- Keeps rain from creeping between a door latch's flange and the painted door.
- Datum: the latch's spindle axis.
- Flange: 121 mm wide, top edge 40 mm above the axis. Two lower edges slope at 26.5 degrees and would meet 85 mm below it. Corners R15.
- Bolts: four M5, 98.4 x 84 mm, centred 11.7 mm below the axis.
- The latch's body passes through: 97 x 78 mm at the flange, corners about R12, same centre as the bolts.
- A lock passes through 62 mm below the axis; its cam sweeps a 14 mm radius and must go through the door too.
- The fitter tightens the bolts by hand, on doors that aren't quite flat.
- It must stay on the latch until fitted.
- 50,000 a year, outdoors.

Hand-tightened M5 bolts and an uneven door call for something soft, so this is closed-cell EPDM sponge, 1.5 mm thick, which the bolts squeeze by about a third. Self-adhesive sheet keeps it on the flange until the latch is fitted. A steel-rule die cuts the whole outline at once.

The outer edge sits 1 mm inside the flange, so the sponge doesn't show when squeezed. The window is 98 x 79 mm and clears the body by 0.5 mm a side. Its R11 corners leave 4 mm of sponge beside each bolt hole. A notch 30 mm wide takes the lock and its 14 mm cam.

The bolt holes are 5 mm, so the sponge hugs the threads and closes that path for water. The narrowest web, 2.6 mm, lies between each lower bolt hole and the sloping edge, and needs care when the waste is stripped.

CAD program (CadQuery, mm):

```python
"""Gasket."""

import math
import cadquery as cq

FLANGE_W = 121
FLANGE_BACK = 40  # the straight end
FLANGE_APEX = -85  # where the two slanted edges would meet
FLANGE_SLANT = 26.5
FLANGE_R = 15
HOLE_PITCH = (98.4, 84)
RECESS_Y = -11.7  # middle of the recess and of the hole pattern
GASKET_T = 1.5  # free; the door's bolts squeeze it by a third
GASKET_HOLE = 5  # hugs the bolt
GASKET_INSET = 1
GASKET_WINDOW = (98, 79, 11)
GASKET_NOTCH_R = 15
LOCK_Y = -62


def flange(thickness, grow=0):
    side = FLANGE_W / 2 + grow
    back = FLANGE_BACK + grow
    slant = math.radians(FLANGE_SLANT)
    apex = FLANGE_APEX - grow / math.cos(slant)
    shoulder = apex + side * math.tan(slant)
    return (
        cq.Workplane("XY")
        .polyline([(0, apex), (side, shoulder), (side, back), (-side, back), (-side, shoulder)])
        .close()
        .extrude(thickness)
        .edges("|Z")
        .fillet(FLANGE_R + grow)
    )


def gasket_window():
    w, h, r = GASKET_WINDOW
    near, notch = RECESS_Y - h / 2, GASKET_NOTCH_R
    bottom = LOCK_Y - notch
    lock = (
        cq.Workplane("XY", origin=(0, bottom, 0))
        .box(2 * notch, RECESS_Y - bottom, GASKET_T, centered=(True, False, False))
        .edges("|Z")
        .edges("<Y")
        .fillet(notch - 1)
    )
    return (
        cq.Workplane("XY", origin=(0, RECESS_Y, 0))
        .rect(w, h)
        .extrude(GASKET_T)
        .edges("|Z")
        .fillet(r)
        .union(lock)
        .edges("|Z")
        .edges(cq.selectors.BoxSelector((-notch - 1, near - 1, -1), (notch + 1, near + 1, GASKET_T + 1)))
        .fillet(3)
    )


holes = (
    cq.Workplane("XY", origin=(0, RECESS_Y, 0))
    .rarray(*HOLE_PITCH, 2, 2)
    .circle(GASKET_HOLE / 2)
    .extrude(GASKET_T)
)

result = flange(GASKET_T, -GASKET_INSET).cut(gasket_window()).cut(holes)
```
